This beam joins the hub of a six-arm spray drone to the arm's folding joint. Distances run from its inner end.

- The hub's socket holds the first 102 mm. It is 30.2 × 34.2 mm, upright, with 11.1 mm corner radii. M4 screws come from above and below at 29 and 72 mm.
- The joint's socket has flats 30.2 and 34.2 mm apart and holds the beam from 250 to 307 mm. M3 screws come from all four sides at 262 and 294 mm. At 278 mm an 8 mm lead hole passes from top to bottom.
- The rotor lifts with up to 216 N, 862 mm out.
- Two 5 mm power wires and a 2.4 mm signal lead run inside.
- No nuts can be reached inside.
- Outdoors, with farm chemicals. 18,000 a year.

The same section serves the whole length, and 18,000 pieces a year pay for an extrusion die. An extrusion can stray by 0.2 mm or more over its flats, which is all the play that the sockets give, so the section is then drawn to size, within 0.08 mm over its flats. 6061-T6 is sawn to 307 mm, drilled and tapped in a jig, and anodised.

Outside it is 30 × 34 mm with 11 mm corners, 0.1 mm a side under the sockets. The wall is 2 mm, too thin for threads, so a rib stands behind each flat: 6 mm of metal above and below for the M4 screws, and 4.5 mm at the sides for M3. Both are one and a half diameters. Between the ribs a way of 21 × 22 mm stays free for the wires.

At the hub's face the beam bears 216 × 760 = 164,000 N mm. Over a modulus of about 2,500 mm³ that is 66 MPa. The 8 mm hole cuts most of the upper and lower rib away and leaves about 1,370 mm³. There 216 × 584 = 126,000 N mm give a nominal 92 MPa at most, with more at the hole's edge, against a yield of about 240 MPa.

The model, in build123d:

```python
"""Inner arm."""

from build123d import *

HINGE_R = 384
BEAM_RIBS = (94, 115.5, 137)
ROOT_SCREWS = BEAM_RIBS[::2]
SOCKET_STOP = 65
ARM_W, ARM_H, ARM_CORNER, ARM_WALL = 30, 34, 11, 2
ARM_TOP_RIB, ARM_SIDE_RIB = 6, 4.5
SOCKET_FLOOR = -12
SOCKET_SCREWS = (-57, -25)
LEAD_HOLE_X = -41
LEAD_HOLE_D = 8
ARM_LENGTH = HINGE_R + SOCKET_FLOOR - SOCKET_STOP


def rod(start, way, d, length):
    return Solid.make_cylinder(d / 2, length, Plane(start, z_dir=way))


def arm_holes():
    """(x from the arm's root, way in, thread) for each tapped hole of the inner arm."""
    ways = [(0, 0, -1), (0, 0, 1), (0, -1, 0), (0, 1, 0)]
    return ([(x - SOCKET_STOP, way, 4) for x in ROOT_SCREWS for way in ways[:2]]
            + [(HINGE_R + x - SOCKET_STOP, way, 3) for x in SOCKET_SCREWS for way in ways])


def on_arm(x, way, grow=0):
    """The point of the inner arm's flat that a tool coming this way meets."""
    return (x, -way[1] * (ARM_W / 2 + grow), -way[2] * (ARM_H / 2 + grow))


def arm_profile():
    """A rib behind each flat gives the screws their thread."""
    with BuildSketch() as profile:
        RectangleRounded(ARM_W, ARM_H, ARM_CORNER)
        RectangleRounded(ARM_W - 2 * ARM_WALL, ARM_H - 2 * ARM_WALL, ARM_CORNER - ARM_WALL, mode=Mode.SUBTRACT)
        with GridLocations(0, ARM_H - ARM_TOP_RIB - 1, 1, 2):
            Rectangle(9.6, ARM_TOP_RIB - 1)
        with GridLocations(ARM_W - ARM_SIDE_RIB - 1, 0, 2, 1):
            Rectangle(ARM_SIDE_RIB - 1, 6)
    return profile.sketch


def flat_depth(way):
    return ARM_TOP_RIB if way[2] else ARM_SIDE_RIB


with BuildPart() as arm:
    extrude(Plane.YZ * arm_profile(), amount=ARM_LENGTH)
    add([rod(on_arm(x, way), way, d, flat_depth(way)) for x, way, d in arm_holes()], mode=Mode.SUBTRACT)
    with Locations((HINGE_R + LEAD_HOLE_X - SOCKET_STOP, 0, 0)):
        Cylinder(LEAD_HOLE_D / 2, ARM_H, mode=Mode.SUBTRACT)

result = arm.part
```
